Each of the two driven wheels on a guided vehicle (300 wheels a year) slides onto a keyed 20 mm shaft, and this part keeps it there against side forces of about 300 N when the vehicle turns. Taking the outer face of the wheel's web as datum, the shaft ends 1 mm below it with an M6 thread in its centre, the keyway reaches 12.8 mm from the axis, eight 14 mm holes on a 78 mm circle are to stay open, and the vehicle's side lies 19 mm further out. It is in plain sight, and knees and trolleys brush past.

The part has to press on the wheel and not on the shaft, and the shaft ends 1 mm below the web, so a flat underside does it. A round part in these numbers is turned from 6061 bar, on both sides.

The foot is 52 mm across. It covers the keyway, so the key cannot creep out, and stays 6 mm clear of the wheel's holes. Above the 3 mm foot the cap narrows to 42 mm through a 5 mm radius, with a 2 mm bevel at the outer edge, so nothing catches on it. It is 11 mm thick and ends 8 mm inside the vehicle's side.

One countersunk M6 through the middle pulls it down, with its head flush. The key carries the torque; this screw only clamps. It goes in with thread lock, because it alone keeps the wheel on, and starts, stops and reversals could work a dry screw loose.

CAD program (CadQuery, mm):

```python
"""Hub cap."""

import cadquery as cq

CLEARANCE = {2.5: 2.9, 3: 3.4, 4: 4.5, 5: 5.5, 6: 6.6, 8: 9.0, 10: 11.0}
SUNK_HEAD = 2.24  # ISO 10642, times the thread
HUB_CAP_D, HUB_CAP_T, HUB_CAP_BLEND, HUB_CAP_FOOT = 42, 11, 5, 3  # it flares out to a foot

r = HUB_CAP_D / 2

cap = (
    cq.Workplane("XZ")
    .moveTo(0, 0)
    .lineTo(0, HUB_CAP_T)
    .lineTo(r - 2, HUB_CAP_T)
    .lineTo(r, HUB_CAP_T - 2)
    .lineTo(r, HUB_CAP_FOOT + HUB_CAP_BLEND)
    .tangentArcPoint((r + HUB_CAP_BLEND, HUB_CAP_FOOT), relative=False)
    .lineTo(r + HUB_CAP_BLEND, 0)
    .close()
    .revolve(360, (0, 0), (0, 1))
    .faces(">Z")
    .workplane(origin=(0, 0, HUB_CAP_T))
    .cskHole(CLEARANCE[6], SUNK_HEAD * 6, 90)
)

result = cap
```
